This arm marks the upper limit on a contact gauge and carries the fixed contact for it. Datum is the back of its bearing; radii are from the pointer's axis, "right" as seen from the front with the arm upright.

It turns on a 4.2 mm plastic journal, between a 9 mm wave washer behind and a conductor's 10 mm eye in front, which are 1 mm apart. Current reaches it there: 0.08 A at 380 V.

Its indicator must lie 23.6 to 24.6 mm behind the datum, over scale marks from radius 32 to 40. Moving contact arms sweep the space between, out to radius 23.4.

It carries a silver pin 3.75 mm long (1.2 shank) at radius 16.5, 19.5 behind the datum, facing left with its tip 1 mm left of centre. Beside it, at radius 20.7, goes a 4 mm threaded magnet holder. This screws into a brass barrel, 5.6 mm across and 4 mm long, that is soldered to the right face of the contact's seat, so the arm itself needs only a clear hole there. A setting pin (1.8 tenon) stands 3.2 right and 16.4 up, pushed with about 1 N. An insulating peg (1.5 tenon) sits at radius 13. 2,000 a year.

One piece of sheet can be bearing, conductor, needle and contact holder at once. I choose 1 mm C260 brass, which fills the gap in the stack, bends well and is nickel plated for contact. At this volume it is laser cut, then bent.

A 10 mm eye with a 4.4 mm hole turns on the journal. From it a 3.5 mm wide arm runs out to radius 29.2 and folds back, so the leg passes well outside the moving arms. At scale level it turns outwards into a needle 1 mm wide that ends at radius 40.5.

A tab 5.6 mm wide folds from the leg and runs back inwards to radius 14.6. Its inner face is 2.75 mm right of centre, which puts the 3.75 mm pin's tip 1 mm to the left. It has a 4.1 mm hole for the magnet holder.

A lobe beside the arm takes the setting pin, and the peg's hole is on the centreline. The bends have a 1 mm inner radius.

The model, in CadQuery:

```python
"""High set arm."""

from math import sqrt
import cadquery as cq

CONTACT_Z = 31.1
BRIDGE_Z = 36.6
BRIDGE_T = 4.2
EYE_D = 10
EYE_HOLE = 4.4
WAVE_T = 0.5
WEB_T = 3
TERMINAL_T = 0.8
ARM_T, ARM_W, ARM_L, NEEDLE_W, NEEDLE_L, NEEDLE_Z = 1, 3.5, 29.2, 1, 40.5, 22
LIMIT_R = 13
LIMIT_TENON = 1.5
PIN_AT = (3.2, 16.4)
PIN_TENON = 1.8
LOBE_D = 4.8
TAB_W = 5.6
TAB_END = 14.6
TAB_LEVEL = 4
TIP_R = 16.5
TIP_SHANK = 1.2
MAGNET_R = 20.7
HOLDER_D = 4
LOW_Z = BRIDGE_Z + BRIDGE_T + TERMINAL_T
SPACER_T = 2 * (ARM_T + WAVE_T) + WEB_T
HIGH_Z = LOW_Z + SPACER_T - ARM_T
TAB_X = ARM_W / 2 + ARM_T  # inner face of a set arm's tab


def bent(plane, points, t, radius, width):
    """A strip of sheet t thick, bent square along its middle line."""
    start, corner, end = (cq.Vector(*p) for p in points)
    a, b = start - corner, end - corner
    u, v = a.normalized(), b.normalized()

    def at(p, q):
        point = corner + u * p + v * q
        return point.x, point.y

    h, c = t / 2, radius + t / 2
    inner = c - radius / sqrt(2)
    outer = c - (radius + t) / sqrt(2)
    return (
        plane.moveTo(*at(a.Length, h))
        .lineTo(*at(c, h))
        .threePointArc(at(inner, inner), at(h, c))
        .lineTo(*at(h, b.Length))
        .lineTo(*at(-h, b.Length))
        .lineTo(*at(-h, c))
        .threePointArc(at(outer, outer), at(c, -h))
        .lineTo(*at(a.Length, -h))
        .close()
        .extrude(width / 2, both=True)
    )


level = HIGH_Z

leg, needle, tab = ARM_L - ARM_T / 2, NEEDLE_Z - level, CONTACT_Z - TAB_LEVEL - level
knee, x = needle + 2.3 * ARM_T, TAB_X + ARM_T / 2

pin_x, pin_y = PIN_AT
corners = [
    (0, pin_y - LOBE_D - 1.8),
    (pin_x + LOBE_D / 2 / sqrt(2), pin_y - LOBE_D / 2 / sqrt(2)),
    (pin_x, pin_y + LOBE_D / 2),
    (0, pin_y + LOBE_D / 2),
]
arm = (
    cq.Workplane("XY")
    .circle(EYE_D / 2)
    .extrude(ARM_T)
    .moveTo(0, ARM_L / 2 - ARM_T)
    .rect(ARM_W, ARM_L - 2 * ARM_T)
    .extrude(ARM_T)
    .moveTo(pin_x, pin_y)
    .circle(LOBE_D / 2)
    .extrude(ARM_T)
    .union(cq.Workplane("XY").polyline(corners).close().extrude(ARM_T))
)
for d, place in ((EYE_HOLE, (0, 0)), (PIN_TENON, PIN_AT), (LIMIT_TENON, (0, LIMIT_R))):
    arm = arm.cut(cq.Workplane("XY").moveTo(*place).circle(d / 2).extrude(ARM_T))

arm = (
    arm.union(bent(cq.Workplane("YZ"), [(ARM_L - 3 * ARM_T, ARM_T / 2), (leg, ARM_T / 2), (leg, knee)], ARM_T, ARM_T, ARM_W))
    .union(bent(cq.Workplane("YZ"), [(leg, knee), (leg, needle + ARM_T / 2), (NEEDLE_L, needle + ARM_T / 2)], ARM_T, ARM_T, NEEDLE_W))
    .union(bent(cq.Workplane("XY", origin=(0, 0, tab)), [(0, leg), (x, leg), (x, TAB_END)], ARM_T, ARM_T, TAB_W))
)
for d, r in ((TIP_SHANK, TIP_R), (HOLDER_D + 0.1, MAGNET_R)):
    arm = arm.cut(cq.Workplane("YZ", origin=(x, r, tab)).circle(d / 2).extrude(ARM_T, both=True))

result = arm
```
